In a wet vacuum machine, air must pass between the end of the motor and a parallel pipe whose axis is 134 mm away, through a flat chamber, and the same piece serves at both ends of the motor: 6,000 a year. The pipe is PVC, 42.2 mm outside and 35 bore, and is fixed for good. At the lower end the chamber is clamped in 35 mm of height under a 110 mm foam gasket, takes a 48 mm intake spigot and sees 34 kPa of suction; at the upper end it carries cooling air and must snap on a 49.8 mm neck with a 50.8 mm bead that begins 2.7 mm from its seat. A flat 2 mm plate, 230 × 126 mm and pear-shaped, closes the side away from the motor.

One shape for both ends means one mould, so the port has to suit both: at 50 mm it passes the spigot and catches behind the bead, with a 2.5 mm wall under it. A closed ring of that size couldn't be snapped on by hand: to stretch it by 0.8 mm over the bead takes a push of about 4 kN. So the port opens to 51 mm, and only two lugs, 6 mm wide, reach in to the 50 mm circle midway between the ribs. Each lug sits on a straight strip of roof 2 mm wide and 30 mm long, with a 1.5 mm slot behind it. Some 20 N springs a strip back by the 0.4 mm that the bead needs, so the pair gives at under 100 N. The strips strain by about 1.5%, which ABS bears; curved round the port, they would be arches and several times as stiff. At the lower end the foam gasket covers the slots, and at the upper end the motor's seat does.

I mould it in ABS, which is stiff and can be solvent-bonded to PVC. The plan runs from a round end of 60 mm radius at the motor to one of 30 mm at the pipe. One side is fully open so that the core pulls straight out, and a rebate 2 mm deep locates the closing plate.

Suction would make a 2 mm plate sag by more than its own thickness across the 115 mm wide end. Two ribs, 55 mm apart, reach down to the plate and prop it. The passage between them is about 53 × 30 mm, well over the pipe's bore, so they don't choke the air.

The pipe stands in a socket 21 mm deep and butts on the roof, where a 35 mm hole continues its bore.

The part in OpenSCAD (millimetres):

```openscad
// Duct shell. A flat chamber with a port for the motor and a socket for a pipe; its cover lies in a rebate.

$fn = 96;
FINE = 144;  // for the large rounds of the plan
eps = 0.01;

SIDES = [1, -1];
MOTOR_Y = 478;
RISER_Y = 612;
DUCT_RS = [60, 30];
DUCT_REACH = RISER_Y - MOTOR_Y;
DUCT_H = 35;
DUCT_WALL = 2.5;
DUCT_COVER = 2;
DUCT_FLANGE = 5;
DUCT_LIP = 1.5;
DUCT_PORT = 50;  // between the lugs that catch behind the motor's bead
BEAD_ROOM = 51;  // the port elsewhere
LUG_W = 6;
STRIP_Y = 26;
STRIP_W = 2;
STRIP_L = 30;
SLOT_W = 1.5;
DUCT_RIB = [27.5, -35, 90];
PIPE_D = 42.2;
PIPE_BORE = 35;
SOCKET = 21;

DRAFT = 1.5;
RIB_DRAFT = 0.6;

// The plan of a duct: a large round end at the origin, and a small one along y.
module pear(grow = 0) {
    hull() {
        circle(DUCT_RS[0] + grow, $fn = FINE);
        translate([0, DUCT_REACH]) circle(DUCT_RS[1] + grow, $fn = FINE);
    }
}

// One round end of the skin, with its draft and its rounded top edge.
module skin_end(radius, h, fillet) {
    steps = 10;
    centre = radius - (h - fillet) * tan(DRAFT) - fillet / cos(DRAFT);
    rotate_extrude($fn = FINE)
        polygon(concat(
            [[0, 0], [radius, 0]],
            [for (i = [0:steps])
                let (a = DRAFT + (90 - DRAFT) * i / steps)
                [centre + fillet * cos(a), h - fillet + fillet * sin(a)]],
            [[0, h]]
        ));
}

module skin(wall) {
    hull() {
        skin_end(DUCT_RS[0] - wall, DUCT_H - wall, 4.5 - wall);
        translate([0, DUCT_REACH, 0])
            skin_end(DUCT_RS[1] - wall, DUCT_H - wall, 4.5 - wall);
    }
}

r = PIPE_D / 2;

// ribs prop the cover against the suction
module ribs() {
    x = DUCT_RIB[0];
    start = DUCT_RIB[1];
    end = DUCT_RIB[2];
    size = [2, end - start];
    depth = DUCT_H - DUCT_WALL - DUCT_COVER;
    narrowing = 2 * depth * tan(RIB_DRAFT);
    for (side = SIDES)
        translate([side * x, (start + end) / 2, DUCT_H - DUCT_WALL + eps])
            mirror([0, 0, 1])
                linear_extrude(height = depth + eps,
                               scale = [1 - narrowing / size[0], 1 - narrowing / size[1]])
                    square(size, center = true);
}

module socket() {
    translate([0, DUCT_REACH, DUCT_H])
        rotate_extrude()
            polygon([
                [r + 0.05, -eps], [r + 2.8, -eps], [r + 2.8, 0],
                [r + 2.5, SOCKET], [r + 0.25, SOCKET], [r + 0.05, 0]
            ]);
}

module bore() {
    translate([0, DUCT_REACH, DUCT_H])
        cylinder(h = 8, d = PIPE_BORE, center = true);
}

// each lug sits on a straight strip of roof, which springs back into the slot behind it
module slots() {
    slot_y = STRIP_Y + STRIP_W + SLOT_W / 2;
    for (side = SIDES)
        translate([0, side * slot_y])
            hull()
                for (tip = SIDES)
                    translate([tip * (STRIP_L - SLOT_W) / 2, 0]) circle(d = SLOT_W);
}

module port() {
    translate([0, 0, DUCT_H])
        linear_extrude(height = 8, center = true) {
            difference() {
                union() {
                    offset(r = 1) offset(delta = -1)
                        square([STRIP_L, 2 * STRIP_Y], center = true);
                    circle(d = BEAD_ROOM);
                }
                square([LUG_W, 3 * STRIP_Y], center = true);
            }
            circle(d = DUCT_PORT);
            slots();
        }
}

difference() {
    union() {
        difference() {
            union() {
                linear_extrude(height = DUCT_COVER + DUCT_WALL) pear(DUCT_FLANGE);
                skin(0);
            }
            skin(DUCT_WALL);
            translate([0, 0, -eps])
                linear_extrude(height = DUCT_COVER + eps) pear(DUCT_FLANGE - DUCT_LIP);
        }
        ribs();
        socket();
    }
    bore();
    port();
}
```
